- One phase of a three-phase star winding: four coils in series, on teeth at 60°, 150°, 240° and 330°.
- Supply 24 V. At 4,000 rpm the motor must still give 0.48 N m.
- One turn on every tooth yields 0.377 V peak between two phases per 1,000 rpm.
- Insulated tooth: about 8 mm across, 16 mm of stack, with 10.8 mm between its cheeks.
- The winder's needle is 2.1 mm thick and needs its lane between neighbouring coils.
- Links between coils lie outside the cheeks, 35.3 to 35.6 mm from the axis. Two other phases cross above them later.
- Ends: the lead's splice lies on the coil head at 330°, the star splice on the one at 240°. Each takes 5 mm of bare wire.
- 20,000 a year.

Voltage fixes the turns. Thirteen give 0.377 × 13 × 4 = 19.6 V at 4,000 rpm and leave about 4 V for resistance and inductance at peak current. Fourteen would leave under 3 V.

I use 0.95 mm copper, 1.04 mm over its enamel. The phase is about 3.4 m long, so it has 0.0172 × 3.4 / 0.71 = 0.082 ohm. It is needle-wound straight onto the insulated teeth from one length, which saves three joints.

Eight turns lie in the first layer at 1.06 mm pitch. The other five go on top at the outer end, where the slot is wide, and the needle keeps its lane further in.

The links run 1.8 mm above the stack, just over the insulator, because this phase is wound first and the others must pass over it. Both tails end on this phase's own coil heads and are stripped for 5 mm.

CAD program (FreeCAD, mm):

```python
"""Winding U. z is the shaft's axis and runs rearward from the motor's mounting face; the stack's rear end, above which links and splices lie, is at z = 30.2."""

import math
import FreeCAD as App
import Part
from FreeCAD import Vector

SHEET = 0.5
LAMINATIONS = 32
STACK_L = LAMINATIONS * SHEET
STACK_FRONT = 14.2
STACK_REAR = STACK_FRONT + STACK_L
TEETH = 12
TOOTH_PITCH = 360 / TEETH
COPPER_D, WIRE_D, WIRE_PITCH, WIRE_BEND = 0.95, 1.04, 1.06, 1.6  # bare, and over its enamel: 0.19 ohm across two phases with their leads
LAYER_TURNS = (8, 5)  # the second layer stays in the wide end of the slot: a lane as wide as the mouth is left for the winder's needle, 2.1 thick
COIL_OUT, COIL_SIDE, HEAD_SUNK = 33.1, 4.5, 0.3  # first turn: along the tooth, beside it, and where its round head begins
LINK_OUT, LINK_SIDE, LINK_LEVELS = 35.25, 4.9, (1.8, 3, 4.2)  # from coil to coil, behind the outer cheeks; each phase lies above the one wound before
FIRST_TOOTH = 240
START_WAYS = ([(31.5, 258), (29, 292)], [(31.4, 290)], [])  # radius and angle of the corners in each phase's tail to its splice
END_WAYS = ([(30, 186), (26.6, 213)], [(28.8, 213)], [])  # and in its tail to the star point
TAIL_IN, TAIL_STRAIGHT = 5, 2  # each end is stripped of its enamel as far as it enters its splice
SPLICE_D, SPLICE_L, SPLICE_TOOTH, SPLICE_BED, SPLICE_TILT = 3.2, 12, 330, (28.8, 7.58), 4  # the splices lie on a coil head: along its tooth, and above the stack
STAR_L, STAR_TOOTH, STAR_BED = 8, 240, (26.7, 8.03)
PHASES = ("U", "V", "W")


def polar(r, angle, z=0):
    return Vector(r * math.cos(math.radians(angle)), r * math.sin(math.radians(angle)), z)


def lean(height, angle):
    return height * math.tan(math.radians(angle))


def head_plane(tooth):
    """Across a rear coil head: x runs along the tooth from the shaft's axis, y rises from the stack, and z points back along the tails."""
    return App.Placement(Vector(0, 0, STACK_REAR), App.Rotation(polar(1, tooth), Vector(0, 0, 1), polar(1, tooth - 90)))


SPLICE_ROW = [Vector(*SPLICE_BED) + polar(k * SPLICE_D, -SPLICE_TILT) for k in (-1, 0, 1)]
STAR_ROW = [Vector(*STAR_BED) + Vector(k * WIRE_PITCH, 0, 0) for k in (-1, 0, 1)]


def line(start, end):
    return Part.LineSegment(start, end).toShape()


def tangent_arc(start, way, end):
    """The arc that leaves start along the unit vector way and reaches end."""
    chord = end - start
    middle = start + (way * chord.Length + chord) * (0.5 / (1 + way.dot(chord) / chord.Length))
    return Part.Arc(start, middle, end).toShape()


def bent(corners, radius):
    """Straights and arcs through a row of corners."""
    edges, start = [], corners[0]
    for before, corner, after in zip(corners, corners[1:], corners[2:]):
        way_in, way_out = (corner - before).normalize(), (after - corner).normalize()
        reach = lean(radius, math.degrees(way_in.getAngle(way_out)) / 2)
        edges.append(line(start, corner - way_in * reach))
        start = corner + way_out * reach
        edges.append(tangent_arc(corner - way_in * reach, way_in, start))
    return [*edges, line(start, corners[-1])]


def winding_way(phase):
    """The wire of one phase, from its splice over four teeth to the star point: 0 is U, 1 is V, 2 is W."""
    def at(tooth, u, t, h):
        turn = App.Rotation(Vector(0, 0, 1), FIRST_TOOTH + (phase + tooth) * TOOTH_PITCH)
        return turn.multVec(Vector(u, t, STACK_REAR + h))

    def tail(tooth, seat, length, way):
        """The corners from the last bend over the coil heads to the end inside a splice."""
        ends = [head_plane(tooth).multVec(Vector(seat.x, seat.y, length / 2 + z)) for z in (TAIL_STRAIGHT, -TAIL_IN)]
        return [*(polar(r, angle, STACK_REAR + seat.y) for r, angle in way), *ends]

    turns = [(k, 0) for k in range(LAYER_TURNS[0])] + [(k, 1) for k in range(LAYER_TURNS[1], 0, -1)]
    turns = [(COIL_OUT - k * WIRE_PITCH, COIL_SIDE + layer * WIRE_PITCH) for k, layer in turns]
    front, level, start, end = HEAD_SUNK - STACK_L, LINK_LEVELS[phase], SPLICE_ROW[phase], STAR_ROW[phase]
    forward, rearward = Vector(0, 0, -1), Vector(0, 0, 1)
    corners = [*tail(SPLICE_TOOTH, start, SPLICE_L, START_WAYS[phase])[::-1], at(0, COIL_OUT, -COIL_SIDE, start.y)]
    edges = []
    for tooth in range(0, TEETH, len(PHASES)):
        edges += bent([*corners, at(tooth, COIL_OUT, -COIL_SIDE, front)], WIRE_BEND)
        for (u, t), (next_u, next_t) in zip(turns, turns[1:]):
            rear = next_t - t - HEAD_SUNK  # the wire climbs onto the second layer over one head
            edges += [tangent_arc(at(tooth, u, -t, front), forward, at(tooth, u, t, front)),
                      line(at(tooth, u, t, front), at(tooth, u, t, rear)),
                      tangent_arc(at(tooth, u, t, rear), rearward, at(tooth, next_u, -next_t, rear)),
                      line(at(tooth, next_u, -next_t, rear), at(tooth, next_u, -next_t, front))]
        u, t = turns[-1]
        edges.append(tangent_arc(at(tooth, u, -t, front), forward, at(tooth, u, t, front)))
        corners = [at(tooth, u, t, front), at(tooth, u, t, level), *(at(tooth + k, LINK_OUT, side * LINK_SIDE, level) for k in (1, 2) for side in (-1, 1)),
                   at(tooth + len(PHASES), COIL_OUT, -COIL_SIDE, level)]
    return edges + bent([corners[0], at(tooth, u, t, end.y), *tail(STAR_TOOTH, end, STAR_L, END_WAYS[phase])], WIRE_BEND)


phase = 0

edges = winding_way(phase)
first, last = edges[0], edges[-1]
ends = [(first.valueAt(first.FirstParameter), first.tangentAt(first.FirstParameter)),
        (last.valueAt(last.LastParameter), last.tangentAt(last.LastParameter) * -1)]
profile = Part.Wire([Part.makeCircle(WIRE_D / 2, *ends[0])])
wire = Part.Wire(edges).makePipeShell([profile], True, False)
for point, way in ends:
    enamel = Part.makeCylinder(WIRE_D, TAIL_IN, point, way).cut(Part.makeCylinder(COPPER_D / 2, TAIL_IN, point, way))
    wire = wire.cut(enamel)

result = wire
Part.show(result)
```
